Sun gear of the middle stage in a three-stage planetary reducer. It takes 18.5 N m at peak from the carrier plate below and drives four planets.

Datum: the axis, and z = 0 at the carrier plate's lower face.
- Carrier plate: 3.2 thick. Its bore has 24 grooves of module 0.6 tooth form, 13.6 across the lands and 14.4 across the grooves.
- Planets: 24 teeth, module 0.6, 20°, on 14.4 radius, teeth from z 6.1 to 14.1. They are thinned by 0.02; we want 0.04 of flank play.
- A plate with a 17.6 bore turns round the gear from z 3.7 to 5.7.
- The next carrier floats above. Its face, with a 9.8 bore, lies at z 14.5 and rests on this gear with 0.1 of play.
- The first stage's sun ends below, at z -0.1, in a ground land 12.4 across with a 9.8 bore. It is smaller than the bore across the carrier plate's lands, so this gear's lower end alone rests on it, with 0.1 of play. It turns four times as fast as this gear.
- A tube 9.2 across turns in the middle.

Greased, up to about 420 rpm. We can't grind tooth flanks. 1,000 a year.

A centre distance of 14.4 at module 0.6 means 48 teeth between the pair, so the sun has 24. Each contact takes 18.5 / 0.0072 / 4 = 640 N, and the roots see about 400 MPa. That calls for 16MnCr5, case-hardened.

The gear is separate from its carrier so that the hob can run right through. The same teeth serve as the drive: over the lowest 3.2 they are turned down to 14.43 and pressed 0.03 tight into the grooves. Their flanks there carry about 86 MPa. Above, the tips are 15.6 across and clear the plate round them by 1.

A 9.8 bore leaves 0.3 round the tube and 1.55 of wall under the roots.

The upper end is a land 12.4 across and 0.3 high, smaller than the root circle. It is ground after hardening, and the next carrier runs on it, clear of the teeth. The pressed seat is ground too, and so is the lower end, which runs on the land of the sun below; the flanks stay as hobbed, thinned by 0.02.

CAD program (CadQuery, mm):

```python
"""Second sun."""

from math import acos, cos, pi, radians, sin, tan
import cadquery as cq

SEAM = 0.3  # chamfer at the upper end of the bore
PRESS = 0.03  # interference of a pressed seat, on the diameter
LENGTH = 81.5
FLANGE_H = 12
Z_FLANGE = LENGTH - FLANGE_H
PRESSURE_ANGLE = 20
FINE_M = 0.6
FINE_SUN = 24
FINE_THIN = 0.02
FINE_FACE, OUT_FACE = 8, 10
PIN_1_L = 14
PIN_2_L = 16
SHIM, END_PLAY, TOOTH_BREAK = 0.3, 0.1, 0.2
THRUST_D = 12.4  # the first two suns end in a ground land as high as a shim, on which the next carrier floats
SIDE = SHIM + END_PLAY  # from a planet's face to its carrier
RUN_GAP = 0.5  # between one carrier and the next
RACE_PLATE_T = 1.5
CAGE_PLATE = 3
CAGE_H = CAGE_PLATE + OUT_FACE + 2 * SIDE
BACK_PLATE_T = 2
POST_H = FINE_FACE + 2 * SIDE
CARRIER_1_T, CARRIER_2_T = [pin - POST_H - BACK_PLATE_T for pin in (PIN_1_L, PIN_2_L)]  # the pins end flush on both sides
SPLINE_D = 14.4
SUN_BORE = 9.8
Z_RACE_PLATE = Z_FLANGE - RACE_PLATE_T
Z_CAGE = Z_RACE_PLATE - CAGE_H
Z_SUN_3 = Z_CAGE + CAGE_PLATE - RUN_GAP
Z_CARRIER_2 = Z_SUN_3 - CARRIER_2_T
Z_PLANET_2 = Z_CARRIER_2 - SIDE - FINE_FACE
Z_BACK_2 = Z_PLANET_2 - SIDE - BACK_PLATE_T
Z_CARRIER_1 = Z_BACK_2 - RUN_GAP - CARRIER_1_T
SUN_2_H = Z_PLANET_2 + FINE_FACE + SHIM - Z_CARRIER_1


def polar(r, angle):
    return r * cos(radians(angle)), r * sin(radians(angle))


def spaced(count, start=0):
    return [start + 360 / count * k for k in range(count)]


def half_section(*corners):
    """The (r, z) outline of a turned piece; a third number is the chamfer at that corner."""
    points = []
    for k, (r, z, *size) in enumerate(corners):
        for other in (corners[k - 1], corners[(k + 1) % len(corners)]) if size else ():
            way = cq.Vector(other[0] - r, other[1] - z).normalized() * size[0]
            points.append((r + way.x, z + way.y))
        if not size:
            points.append((r, z))
    return points


def half_tooth(module, teeth, thin, r):
    """Half the angle that an involute tooth fills at radius r, in degrees."""
    involute = lambda a: tan(a) - a
    pressure = radians(PRESSURE_ANGLE)
    base = module * teeth / 2 * cos(pressure)
    return ((pi / 2 - thin / module) / teeth + involute(pressure) - involute(acos(min(1, base / r)))) * 180 / pi


def tip_r(module, teeth):
    return module * (teeth / 2 + 1)


def toothed(plane, module, teeth, thin, root, foot, tip):
    """Involute outline with a tooth on +x: flanks from foot to tip, an arc through root between them, and round tips."""
    low, mid, high = [(r, half_tooth(module, teeth, thin, r)) for r in (foot, (foot + tip) / 2, tip)]
    step = 360 / teeth
    outline = plane.moveTo(*polar(foot, -low[1]))
    for a in spaced(teeth):
        outline = (
            outline
            .threePointArc(polar(mid[0], a - mid[1]), polar(tip, a - high[1]))
            .threePointArc(polar(tip, a), polar(tip, a + high[1]))
            .threePointArc(polar(mid[0], a + mid[1]), polar(foot, a + low[1]))
            .threePointArc(polar(root, a + step / 2), polar(foot, a + step - low[1]))
        )
    return outline.close()


def gear_outline(plane, module, teeth, thin):
    """Hobbed teeth; they stand a little past the blank, whose turned rim gives the tips."""
    pitch_r = module * teeth / 2
    foot = max(pitch_r * cos(radians(PRESSURE_ANGLE)), pitch_r - 0.85 * module)
    return toothed(plane, module, teeth, thin, pitch_r - 1.25 * module, foot, tip_r(module, teeth) + 0.1)


FINE_SUN_R = tip_r(FINE_M, FINE_SUN)


def thrust_end(height):
    """The top of a fine sun's half section."""
    return (FINE_SUN_R, height - SHIM, TOOTH_BREAK), (THRUST_D / 2, height - SHIM), (THRUST_D / 2, height), (SUN_BORE / 2, height, SEAM)


SUN_2_SECTION = half_section(
    (SUN_BORE / 2, 0, 0.2), ((SPLINE_D + PRESS) / 2, 0, TOOTH_BREAK), ((SPLINE_D + PRESS) / 2, CARRIER_1_T), (FINE_SUN_R, CARRIER_1_T), *thrust_end(SUN_2_H))

blank = cq.Workplane("XZ").polyline(SUN_2_SECTION).close().revolve(360, (0, 0), (0, 1))
teeth = gear_outline(cq.Workplane("XY", origin=(0, 0, -1)), FINE_M, FINE_SUN, FINE_THIN).extrude(SUN_2_H + 2)

result = blank.intersect(teeth)
```
